One installer hangs a 4 kg charger by lowering it onto the wall. One piece is fixed to the wall and an identical one, turned over, to the box. They must engage by themselves and draw the box inward. Datum: midpoint between the two wall holes, on the wall's face; y up.

- Wall: two 4.8 mm screws at (±90, 0), heads 9.1 across and 4 high.
- Box: its back stands 8 mm off the wall here. Two 4.2 mm screws at (±60, 9.5) when hung.
- Room behind the box: 210 mm wide, 8 mm deep.
- Load: 290 N down, when someone drags on the charging cable. Two more screws hold the foot of the box.
- Outdoors, behind the box.
- 40,000 a year, two to a charger.

Two equal plates can hook together if each has a lip at the same slope. I bend a 12 mm lip up by 30°. It stands 7.7 mm high, inside the 8 mm gap, and the two lips lie face to face over 9.6 mm. The slope turns weight into a pull toward the wall.

Without friction, 290 N down presses the lips with 290 / sin 30° = 580 N, on average 7.2 mm from the bend. Across 152 mm of 1.5 mm steel that gives 580 × 7.2 / 57 = 73 MPa, which DX51D carries.

Flat ears beside the lip take the wall screws, 180 mm apart, and 4 mm reliefs part them from the bend. The necks left there are the weak spot: without friction, 250 N at 12 mm on 20 × 1.5 mm gives 400 MPa, well past the yield of DX51D, so the brief's two wall screws alone wouldn't carry the load. I therefore hold the wall piece with two more 4.8 mm wall screws, through its free holes at (±60, -26); their heads end 5.5 mm off the wall, inside the 8 mm gap. The charger's screw pack and drilling plan must have these two as well. Even if these two take the whole pull, 500 N at 20 mm gives 500 × 20 / 57 = 175 MPa on average, but more beside their heads. The box's piece hangs on two screws in its flat alone, so it takes that stress in full. The necks, and the flat round the heads on both pieces, must still be tested. The other two holes sit in the flat, 120 mm apart; all are 5.2 mm.

A progressive die makes it from galvanised strip.

The model, in build123d:

```python
"""Cleat, as it sits on the wall: y up, z out of the wall. The origin is at the foot of the bend, 16 mm below the midpoint between the wall holes."""

from build123d import *

FIX_X = 90
STEP_Z = 8
CLEAT_L, CLEAT_T, CLEAT_FLAT, CLEAT_LIP, CLEAT_ANGLE, CLEAT_HOLE = 200, 1.5, 20, 12, 30, 5.2
CLEAT_EAR, CLEAT_EYE_Y, CLEAT_RELIEF, BRACKET_X = (20, 26), 16, 4, 60  # ears beside the lip take two wall screws; the holes further in take two more on the wall piece, and the screws into the box on the other
CUT = Mode.SUBTRACT


def block(w, y0, y1, z0, z1, mode=Mode.ADD):
    """A block, w wide about x = 0."""
    with Locations((0, (y0 + y1) / 2, (z0 + z1) / 2)):
        Box(w, abs(y1 - y0), abs(z1 - z0), mode=mode)


with BuildPart() as cleat:
    with BuildSketch(Plane.YZ):
        with BuildLine():
            Line((-CLEAT_FLAT, 0), (0, 0))
            bend = JernArc((0, 0), (1, 0), 2 * CLEAT_T, CLEAT_ANGLE)
            lip = PolarLine(bend @ 1, CLEAT_LIP, CLEAT_ANGLE)
            Polyline((-CLEAT_FLAT, 0), (-CLEAT_FLAT, CLEAT_T), (0, CLEAT_T))
            inner = JernArc((0, CLEAT_T), (1, 0), CLEAT_T, CLEAT_ANGLE)
            Line(PolarLine(inner @ 1, CLEAT_LIP, CLEAT_ANGLE) @ 1, lip @ 1)
        make_face()
    extrude(amount=CLEAT_L / 2 - CLEAT_EAR[0], both=True)
    with GridLocations(CLEAT_L - CLEAT_EAR[0], 0, 2, 1):
        block(CLEAT_EAR[0], -CLEAT_FLAT, CLEAT_EAR[1], 0, CLEAT_T)
    with BuildSketch(), Locations((0, CLEAT_LIP - CLEAT_RELIEF)), GridLocations(CLEAT_L - 2 * CLEAT_EAR[0] - CLEAT_RELIEF, 0, 2, 1):
        SlotOverall(2 * CLEAT_LIP, CLEAT_RELIEF, rotation=90)
    extrude(amount=STEP_Z, mode=CUT)
    with Locations(*[(s * x, y) for s in (1, -1) for x, y in ((FIX_X, CLEAT_EYE_Y), (BRACKET_X, -CLEAT_FLAT / 2))]):
        Hole(CLEAT_HOLE / 2)

result = cleat.part
```
